- Joins the two top beams of a router's frame at the back, so that the frame can't rack sideways.
- Datum: machine centreline x = 0, front of the front legs y = 0, top of the beams z = 0.
- The beams' inner faces stand at x = ±923.8 and are 177.8 high, with corners rounded to 19 mm. The tie is welded between them.
- At the back each beam stands on a leg, whose inner face is flush with the beam's. A cross member joins the two legs, with its top at z = -1,297.
- A bridge runs over the beams, so nothing may stand above z = 0. The lowered ram reaches back to y = 1,180.
- The sheet rear wall lies in the plane y = 1,602.4, held by M6 screws at x = -460, 0 and 460, z = -135.
- Two 6 mm leads must cross from beam to beam. They pass 25 mm holes at y = 1,526, z = -110.
- Sideways thrust from the saddle's drive: 4.8 kN at peak.
- Plastic and carbon dust; 25 needed a year.

Strength is no issue: a tube of 5,700 mm² carries 4.8 kN at 0.8 MPa. Racking bends it harder: if the back legs took all the thrust, 2.4 kN each over the 1.21 m down to their cross member, a corner would see at most 2.9 kN m, which is 10 MPa on a section modulus of 283,000 mm³. What counts is a stiff corner at each beam, so the tie is as high as the beams, 177.8 mm, and can be welded over their full side. It is 152.4 mm deep, with 9.5 mm walls. As the beams' corners are rounded, the top wall meets a curve: its weld fills a groove, 2.5 mm wide at the root and 19 mm at the surface, and is ground flush. Below, the leg closes that groove, so the tie's underside is fillet welded to the leg.

Its rear face lies at y = 1,602.4 and is itself the seat for the wall, with three M6 holes 135 mm below the top. Its front face comes to y = 1,450, 270 mm behind the ram.

A closed tube also solves the crossing of the leads. The holes in the beams open into its hollow, so the leads run inside, out of the dust, without a conduit. It is sawn square to 1,847.6 mm, drilled, and painted with the frame.

The model, in FreeCAD:

```python
"""Rear tie. Origin: the middle of the tube, which lies at x = 0, y = 1,526.2, z = -88.9 from the brief's datum."""

import FreeCAD as App
import Part
from FreeCAD import Vector

BACK = Vector(0, 1, 0)
FRAME_TOP = 1900
LEG_X = 1000
LEG_W = 152.4
FRAME_WALL = 9.525
INNER_X = LEG_X - LEG_W / 2
BEAM_H = 177.8
WALL_TOP_Z = 1765
REAR_WALL_XS, REAR_WALL_ZS = (-460, 0, 460), (561, WALL_TOP_Z)  # its screws


def drill(shape, d, depth, spots, out):
    return shape.cut([Part.makeCylinder(d / 2, depth, Vector(*spot), out * -1) for spot in spots])


def rounded_bar(length, w, h, r):
    """A bar along x, centred on the origin, with its long edges rounded."""
    bar = Part.makeBox(length, w, h, Vector(-length / 2, -w / 2, -h / 2))
    long_edges = [e for e in bar.Edges if abs(e.CenterOfMass.x) < 0.001]
    return bar.makeFillet(r, long_edges)


def box_section(length, w, h, wall):
    outer = rounded_bar(length, w, h, 2 * wall)
    return outer.cut(rounded_bar(length, w - 2 * wall, h - 2 * wall, wall))


height = BEAM_H
side = 1
xs = REAR_WALL_XS
below_top = FRAME_TOP - REAR_WALL_ZS[1]

tube = box_section(2 * INNER_X, LEG_W, height, FRAME_WALL)
tube = drill(tube, 6, FRAME_WALL, [(x, side * LEG_W / 2, height / 2 - below_top) for x in xs], BACK * side)

result = tube
Part.show(result)
```
